This is the fixed casing between an arm's wrist and its turning tool flange, round a strain wave gear. Zero is the lower face of the gear's fixed toothed ring; measure downward.

The toothed ring is Ø70 and stands 5.2 mm out of the wrist, whose foot is Ø80. The turning cup inside is Ø50.4 and reaches to 21.3 mm; below it a Ø38 hub turns. The flange's bearing, 30 × 55 × 10, lies from 24.3 to 34.3 mm. A Ø80 cap closes the bottom and must clamp the bearing's outer ring. Twelve M3 screws on Ø62 run from the cap up into the wrist and hold everything.

The tool loads the bearing with 40 N m of tilt. Used grease must be able to leave the cup's room. For setting zero, a 4 mm pin comes in from the side at 9.3 mm, midway between two screws. Keep to Ø85 outside. 1,000 arms a year, one each.

The load is light: tilt adds about 4 × 40 / (12 × 0.062) = 215 N to the hardest-pulled screw. What counts is that bearing and toothed ring share one axis. So it is a 6061-T6 sleeve, turned and bored, Ø80 outside to match its neighbours.

At the top a Ø70 bore, 4.9 mm deep, centres on the toothed ring. That is 0.3 mm less than the ring stands out, so the screws clamp the ring and not the wrist's foot. Below, Ø53 leaves the cup 1.3 mm all round, and a Ø48 shoulder backs the bearing.

The Ø55 seat is 9.9 mm deep for a 10 mm bearing. The outer ring stands out 0.1 mm and the cap presses it first. Between seat and screw holes 1.8 mm of wall remains, 1.3 mm at the lead-in, the thinnest place.

An M6 hole runs radially into the cup's room for used grease, with thread for a plug. A blind 4 mm hole takes the zero pin.

The part in build123d (millimetres):

```python
"""Twist housing. z points up from the wrist's centre; the toothed ring's lower face, the brief's zero, is at z = -52.7."""

import math
from collections import namedtuple
from build123d import *

X, Y, Z = Vector(1, 0, 0), Vector(0, 1, 0), Vector(0, 0, 1)
ORIGIN = (0, 0, 0)
LEAD_IN = 0.5
G18 = 9.728  # pipe thread G1/8
PITCH = {3: 0.5, 4: 0.7, 5: 0.8, 6: 1, 8: 1.25, G18: 0.907, 10: 1.5, 12: 1.75, 16: 2}
NIP = 0.1  # a cap presses its bearing's ring before it meets its own seat
CLEARANCE = {3: 3.4, 4: 4.5, 5: 5.5, 6: 6.6, 8: 9, 10: 11, 12: 13.5, 16: 18}
Holes = namedtuple("Holes", "kind way points d depth through pitch", defaults=(False, 0))  # way: out of the face
Turned = namedtuple("Turned", "start outside inside", defaults=((),))  # steps: (diameter, z at which it ends)


def plane(origin, way, across=None):
    across = across or (Y if abs(way.X) > 0.5 else X)
    return Plane(origin, x_dir=across - way * across.dot(way), z_dir=way)


def ring(centre, way, circle, count, start=0):
    """Points evenly spaced on a bolt circle."""
    return [tuple(plane(centre, way).from_local_coords(Vector(circle / 2, 0).rotate(Axis.Z, start + 360 * k / count))) for k in range(count)]


def radial(angle):
    return X.rotate(Axis.Z, angle)


def tapped(size, depth, way, points, through=False, pitch=0):
    return Holes("tap", way, points, size, depth, through, pitch or PITCH[size])


def clear(size, depth, way, points):
    return Holes("drill", way, points, CLEARANCE[size], depth, True)


WAVE_SCREWS = 12
SPLINE_D = 70
SPLINE_CIRCLE = 62
CUP_DEPTH = 21.3
BEND_ZERO_R = 62
WRIST_FOOT = -47.5
NOSE_D = 80
FLANGE_BEARING = (30, 55, 10)
SPLINE_Z = -52.7
FLANGE_BEARING_Z = -87
CUP_Z = SPLINE_Z - CUP_DEPTH
SPLINE_START = 15
BEARING_TOP_Z = FLANGE_BEARING_Z + FLANGE_BEARING[2]
TWIST_HOUSING = Turned(FLANGE_BEARING_Z + NIP, [(NOSE_D, WRIST_FOOT - 0.3)], [(FLANGE_BEARING[1], BEARING_TOP_Z), (48, CUP_Z - 1), (53, SPLINE_Z), (SPLINE_D, WRIST_FOOT - 0.3)])
TWIST_HOUSING_HOLES = {
    "screws": clear(3, SPLINE_Z - TWIST_HOUSING.start, -Z, ring((0, 0, TWIST_HOUSING.start), Z, SPLINE_CIRCLE, WAVE_SCREWS, SPLINE_START)),
    "exhaust": tapped(6, 14, radial(-60), ring((0, 0, -71), Z, NOSE_D, 1, -60), True),
    "zero": Holes("drill", Y, [(0, NOSE_D / 2, -BEND_ZERO_R)], 4, 6)}


def corners(points):
    """The corner circles (x, y, r) of an anticlockwise polygon of (x, y, corner radius); r is negative at a hollow corner."""
    circles = []
    for a, b, c in zip(points[-1:] + points[:-1], points, points[1:] + points[:1]):
        here, r = Vector(b[:2]), b[2] if len(b) > 2 else 0
        u, v = (Vector(a[:2]) - here).normalized(), (Vector(c[:2]) - here).normalized()
        centre = here + (u + v) * (r / abs(u.cross(v).Z)) if r else here
        circles.append((centre.X, centre.Y, math.copysign(r, -u.cross(v).Z)))
    return circles


def tangents(circles):
    """The straight stretches, as (start, end), of a band laid anticlockwise round the circles."""
    lines = []
    for (x0, y0, r0), (x1, y1, r1) in zip(circles, circles[1:] + circles[:1]):
        a = math.atan2(y1 - y0, x1 - x0) - math.acos((r0 - r1) / math.hypot(x1 - x0, y1 - y0))
        lines.append(((x0 + r0 * math.cos(a), y0 + r0 * math.sin(a)), (x1 + r1 * math.cos(a), y1 + r1 * math.sin(a))))
    return lines


def outline(circles, inset=0):
    """The sketch inside that band."""
    circles = [(x, y, r - inset) for x, y, r in circles]
    if len(circles) == 1:
        return Face(Wire.make_circle(circles[0][2], Plane((*circles[0][:2], 0))))
    lines, edges = tangents(circles), []
    for circle, before, after in zip(circles, lines[-1:] + lines[:-1], lines):
        if circle[2]:
            edges.append(Edge.make_tangent_arc(before[1], Vector(before[1]) - Vector(before[0]), after[0]))
        edges.append(Edge.make_line(*after))
    return Face(Wire(edges))


def spin(profile, origin=ORIGIN, way=Z, mode=Mode.ADD):
    """Revolves a polygon of (radius, height, corner radius) about an axis."""
    revolve(plane(origin, way).location * (Plane.XZ * outline(corners(profile))), axis=Axis(origin, way), mode=mode)


def stepped(start, steps, side):
    """The (radius, z) line of stepped diameters, outside (side 1) or inside (-1), with a lead-in on every open corner."""
    line, sizes = [], [d for d, _ in steps]
    for k, (d, end) in enumerate(steps):
        rises = [side * (d - sizes[j]) / 2 if 0 <= j < len(steps) else 2 for j in (k - 1, k + 1)]
        a, b = (LEAD_IN if rise >= 1 and d > 7 else 0 for rise in rises)
        line += [(d / 2 - side * a, start), (d / 2, start + a), (d / 2, end - b), (d / 2 - side * b, end)]
        start = end
    return list(dict.fromkeys(line))


def turn(piece):
    """Revolves a turned piece."""
    inside = stepped(piece.start, piece.inside or [(0, piece.outside[-1][1])], -1)
    spin(stepped(piece.start, piece.outside, 1) + inside[::-1])


def pilot_drill(holes):
    """Diameter and depth of the drill that goes before a tap or reamer."""
    if holes.kind == "tap":
        return round(holes.d - holes.pitch + 0.001, 1), holes.depth + 2 * holes.pitch
    return holes.d - 0.2, holes.depth + 1


def drill(patterns):
    """Cuts patterns of holes."""
    tools = []
    for holes in patterns:
        line = [(0, 0), (holes.d / 2, 0), (holes.d / 2, -holes.depth)]
        if holes.kind in ("tap", "ream") and not holes.through:
            d, depth = pilot_drill(holes)
            line += [(d / 2, -holes.depth), (d / 2, -depth)]
        hole = Solid.revolve(Plane.XZ * outline(corners(line + [(0, line[-1][1])])), 360, Axis.Z)
        tools += [plane(p, holes.way) * hole for p in holes.points]
    add(tools, mode=Mode.SUBTRACT)


with BuildPart() as housing:
    turn(TWIST_HOUSING)
    drill(TWIST_HOUSING_HOLES.values())

result = housing.part
```
